People step on this deck in wet boots, and stone and machines are dragged across it. We need its top surface, 150 a year.

It lies on a plywood board of 1,214 x 460 mm, fully supported and bedded in sealant. M8 bolts go through it, each on a sealing washer 13 mm across that must sit on flat metal. From the deck's centre, x lengthwise and y across, they are at x -560 to 475 in steps of 207 with y ±198, and at (-578, 120), (596, 100) and (596, -100).

A flat pad of 110 x 160 mm is bedded on it at (-537, -60), with six more M8 bolts at x -578 and -496, y -125, -60 and 5. Payload 600 kg. Rain, mud and sun.

Rolled tread plate has its pattern everywhere, also under the washers and the pad, where it would let water through. So I punch the plate from plain sheet and emboss the bars only where they are wanted.

The sheet is 5052-H32: it doesn't rust, and it is soft enough to emboss. The board carries the load, so 1.5 mm is enough.

The bars are 2 mm high and 34 x 4 mm on top, with 45 degree flanks. They stand in threes, 12 mm apart, turned 45 degrees one way and then the other, so a boot finds an edge in any direction. Their middle lines keep about 17 mm or more from the bolts outside the pad and about 8 mm from the pad, which leaves flat metal for the seals.

The 21 bolt holes are 9 mm. The upper edges are broken by 0.25 mm by hand; the lower ones lie on the board.

The model, in build123d:

```python
"""Tread plate."""

import math
from build123d import *

LEFT, RIGHT = SIDES = (-1, 1)
BOTH = (-1, 1)
CLEAR = {3: 3.4, 4: 4.5, 5: 5.5, 6: 6.6, 8: 9, 10: 11, 12: 13.5, 16: 17.5, 20: 22}  # ISO 273 clearance holes
EDGE_BREAK = 0.25  # on cut edges that a hand or a seal meets; drawn where no chamfer mill cuts it
SHEET = 3
HULL_W = 422
HULL_IN = HULL_W / 2 - SHEET
RIM_W = 20
RIM_Y = HULL_IN - RIM_W / 2
DECK_L, DECK_W = 1214, 460
TREAD_T = 1.5
BAR_GRID, BAR_COUNT, BAR_PITCH, BAR_L, BAR_W, BAR_H = 61, 3, 12, 34, 4, 2
DECK_SCREW_XS = [-560 + 207 * k for k in range(6)]
DECK_SCREWS = [(x, side * RIM_Y) for side in SIDES for x in DECK_SCREW_XS]
DECK_BOLTS = [(-578, 120), (596, -100), (596, 100)]
PAD_X, PAD_Y, PAD_SIZE = -537, -60, (110, 160, 6)
PAD_BOLTS = [(way * 41, y) for way in BOTH for y in (-65, 0, 65)]


def polar(r, degrees):
    return r * math.cos(math.radians(degrees)), r * math.sin(math.radians(degrees))


def edges_of(faces):
    """The outlines of those faces, each edge once."""
    return list(dict.fromkeys(edge for face in faces for edge in face.outer_wire().edges()))


PAD_HOLES = [(PAD_X + x, PAD_Y + y) for x, y in PAD_BOLTS]
DECK_HOLES = DECK_SCREWS + DECK_BOLTS + PAD_HOLES


def deck_cutouts():
    with BuildSketch() as cutouts:
        with Locations(*DECK_HOLES):
            Circle(CLEAR[8] / 2)
    return cutouts.sketch


def deck_outline():
    with BuildSketch() as shape:
        Rectangle(DECK_L, DECK_W)
        add(deck_cutouts(), mode=Mode.SUBTRACT)
    return shape.sketch


def tread_bars():
    """x, y and angle of each raised bar: groups that lie at 45 degrees, by turns one way and the other, clear of bolts and pad."""
    bars, half = [], BAR_GRID / 2
    reach_x, reach_y = int(DECK_L / 2 / half) - 1, int(DECK_W / 2 / half) - 1
    for i in range(-reach_x, reach_x + 1):
        for j in range(-reach_y + i % 2, reach_y + 1, 2):
            angle = 135 if i % 2 else 45
            for k in range(BAR_COUNT):
                dx, dy = polar((k - (BAR_COUNT - 1) / 2) * BAR_PITCH, angle + 90)
                x, y = i * half + dx, j * half + dy
                spots = [(x + u, y + v) for u, v in (polar(n * BAR_L / 4, angle) for n in range(-2, 3))]
                on_pad = any(abs(u - PAD_X) < PAD_SIZE[0] / 2 + 8 and abs(v - PAD_Y) < PAD_SIZE[1] / 2 + 8 for u, v in spots)
                if not on_pad and all(math.dist(spot, bolt) > 17 for spot in spots for bolt in DECK_SCREWS + DECK_BOLTS):
                    bars.append((x, y, angle))
    return bars


with BuildPart() as bar:
    with BuildSketch():
        SlotOverall(BAR_L + 2 * BAR_H, BAR_W + 2 * BAR_H)
    extrude(amount=BAR_H, taper=45)
foot, *hood = bar.faces().sort_by(Axis.Z)
with BuildPart() as blank:
    extrude(deck_outline(), TREAD_T)
    chamfer(edges_of(blank.faces().group_by(Axis.Z)[-1]), EDGE_BREAK)  # the lower edge lies flush on the board
lower, *faces, upper = blank.faces().sort_by(Axis.Z)
spots = tread_bars()
for flat, z in ((lower, 0), (upper, TREAD_T)):
    places = [Pos(x, y, z) * Rot(Z=angle) for x, y, angle in spots]
    faces += [Face(flat.outer_wire(), [*flat.inner_wires(), *[place * foot.outer_wire() for place in places]]), *[place * face for place in places for face in hood]]
with BuildPart() as plate:
    add(Solid(Shell(faces)), clean=False)

result = plate.part
```
